- Job: close the cable side of a robot's forearm, hold the wrist's shaft seal, and carry a flat cable cassette and an outer cover.
- Datum: the wrist axis on the forearm's machined side face; y to the rear, z up.
- Forearm face: within a side outline of R44 round the axis, widening to z ±52, ending at y = 163. The face itself starts only at y = 61, and at the upper and lower edges at about y = 98; ahead of it is the gap in which the wrist turns, and the housing stands free. M3 threads, 6 deep, at (108, ±46) and (146, ±46); 4 mm dowels at (127, ±46). Cable room to stay open: z ±19.5 at y = 65, widening to ±42 from y = 93 to 157.
- Wrist: a 40 mm collar passes through and ends 6.5 mm off the face. Shaft seal 40 × 50 × 5.
- Outside, 7 mm off the face: cassette screws M3 at (22, ±24); cover screws M3 at (−29.8, ±24.5), (76.6, ±44.7), (153.5, ±46.6).
- A 64 mm ring on the wrist, 62 to 73 mm from the wrist axis, swings past, 3 mm beyond the face's plane, to ±130° from straight ahead.
- The wrist's load is carried elsewhere. IP40. 1,500 a year.

No wrist load passes here, so this is a 7 mm plate with accurate seats. The seal decides most of it: its bore of 50 mm is 6 mm deep, which leaves a 1 mm shoulder behind the seal with a 44 mm hole for the collar.

The seal must run true to the wrist. Two dowels therefore place the housing, one in a round hole and one in a slot, and four M3 screws hold it. Their heads are sunk 3.5 mm, below the face on which the cover sits.

The outline follows the forearm 0.8 mm inside its edge. One large window keeps the cable room open. Two conical hollows on the inner side let the swinging ring pass.

All of this draws along one axis, so I cast it in A356 in a metal die, machine both faces and paint it. The threads for cassette and cover go right through the plate, which gives the M3 screws all the depth there is.

The part in OpenSCAD (millimetres):

```openscad
// Forearm cable housing. The forearm's face lies at x = -29, and the outside looks to -X; y and z count from the wrist axis.

$fn = 96;
LARGE_FN = 240;
EPS = 0.01;

DRAFT = tan(1.1);
LEAD_IN = 0.5;
DOWEL_D = 4;

SEAL_5 = [40, 50];  // shaft, bore
WRIST_R = 44;
FOREARM_REAR = 163;
FOREARM_TOP = 52;
CORNER_R = 10;
CROWN_R = 60;
CROWN_Y = 103;
WRIST_GAP = 29;
FOREARM_SEAM = -36;
FOREARM_ROOM = [[65, -19.5, 6], [93, -42, 10], [157, -42, 8], [157, 42, 8], [93, 42, 10], [65, 19.5, 6]];  // y, z, radius
FOREARM_HOUSING_SCREWS = over_under([[108, 46], [146, 46]]);
FOREARM_HOUSING_PINS = [[127, 46], [127, -46]];
SCREW_CLEAR = 3.4;
SCREW_HEAD = [6, 3.5];  // diameter, depth
TAP_D = 3;

RIM_INSET = 0.8;
FOREARM_CABLE_SCREWS = over_under([[153.5, 46.6], [76.6, 44.7], [-29.8, 24.5]]);
CASSETTE_5_SCREWS = over_under([[22, 24]]);
SEAL_5_X = -WRIST_GAP - 1;
THICKNESS = -WRIST_GAP - FOREARM_SEAM;

// The points and their mirror images in z.
function over_under(points) = [for (p = points, s = [1, -1]) [p.x, s * p.y]];

function unit(v) = v / norm(v);

// The centre of the arc that rounds corner p, of radius r, between its neighbours a and b.
function arc_centre(a, p, b, r) =
    let (back = unit(a - p), on = unit(b - p))
    p + (back + on) * r / abs(cross(on, back));

// Stands a (y, z) sketch or a body on the plane at x, with its height toward +X.
module across(x) {
    translate([x, 0, 0]) rotate([90, 0, 90]) children();
}

module holes(points, d, depth = THICKNESS + 1) {
    across(FOREARM_SEAM - EPS)
        for (p = points) translate(p) cylinder(d = d, h = depth + EPS);
}

module forearm_side(inset) {
    crown_z = FOREARM_TOP - CROWN_R;
    turn = asin((CROWN_R - WRIST_R) / norm([CROWN_Y, crown_z])) - atan2(-crown_z, CROWN_Y);
    crown = [
        [CROWN_Y, crown_z],
        for (i = [0:8])
            let (a = 90 + turn * i / 8)
            [CROWN_Y, crown_z] + (CROWN_R - inset) * [cos(a), sin(a)]
    ];
    hull() {
        circle(WRIST_R - inset, $fn = LARGE_FN);
        for (s = [1, -1]) {
            polygon([for (p = crown) [p.x, s * p.y]]);
            translate([FOREARM_REAR - CORNER_R, s * (FOREARM_TOP - CORNER_R)])
                circle(CORNER_R - inset);
        }
    }
}

module forearm_cable_housing_casting() {
    difference() {
        hull()
            for (x = [FOREARM_SEAM, -WRIST_GAP - EPS])
                across(x) linear_extrude(EPS)
                    forearm_side(RIM_INSET + 2 * DRAFT * (x - FOREARM_SEAM + 1));
        for (s = [1, -1])  // clears the ring on the wrist
            across(-WRIST_GAP - 5) translate([42, s * 82])
                cylinder(d1 = 74, d2 = 108, h = 7, $fn = LARGE_FN);
    }
}

module forearm_cable_housing_room() {
    start = FOREARM_SEAM - 2;
    length = -WRIST_GAP + 1 - start;
    n = len(FOREARM_ROOM);
    corners = [for (c = FOREARM_ROOM) [c.x, c.y]];
    across(start) hull()
        for (k = [0:n - 1]) {
            r = FOREARM_ROOM[k].z;
            translate(arc_centre(corners[(k + n - 1) % n], corners[k], corners[(k + 1) % n], r))
                cylinder(r1 = r - 0.5, r2 = r - 0.5 - 2 * DRAFT * length, h = length);
        }
}

module seal_seat() {
    r = SEAL_5[1] / 2;
    across(FOREARM_SEAM - EPS) {
        cylinder(r = r, h = SEAL_5_X - FOREARM_SEAM + EPS, $fn = LARGE_FN);
        cylinder(r1 = r + LEAD_IN + EPS, r2 = r, h = LEAD_IN + EPS, $fn = LARGE_FN);
    }
    // collar clearance
    across(SEAL_5_X - EPS)
        cylinder(d = SEAL_5[0] + 4, h = 1.5 + EPS, $fn = LARGE_FN);
}

// A reamed hole for one dowel, and for the other a slot that points to it.
module dowel_seats() {
    holes([FOREARM_HOUSING_PINS[0]], DOWEL_D);
    hull()
        holes([for (s = [1, -1]) FOREARM_HOUSING_PINS[1] + [0, s * LEAD_IN]], DOWEL_D + 0.02);
}

difference() {
    forearm_cable_housing_casting();
    forearm_cable_housing_room();
    seal_seat();
    dowel_seats();
    // screws
    holes(FOREARM_HOUSING_SCREWS, SCREW_CLEAR);
    // screw heads
    holes(FOREARM_HOUSING_SCREWS, SCREW_HEAD[0], SCREW_HEAD[1]);
    // cover and cassette screws
    holes(concat(FOREARM_CABLE_SCREWS, CASSETTE_5_SCREWS), TAP_D);
}
```
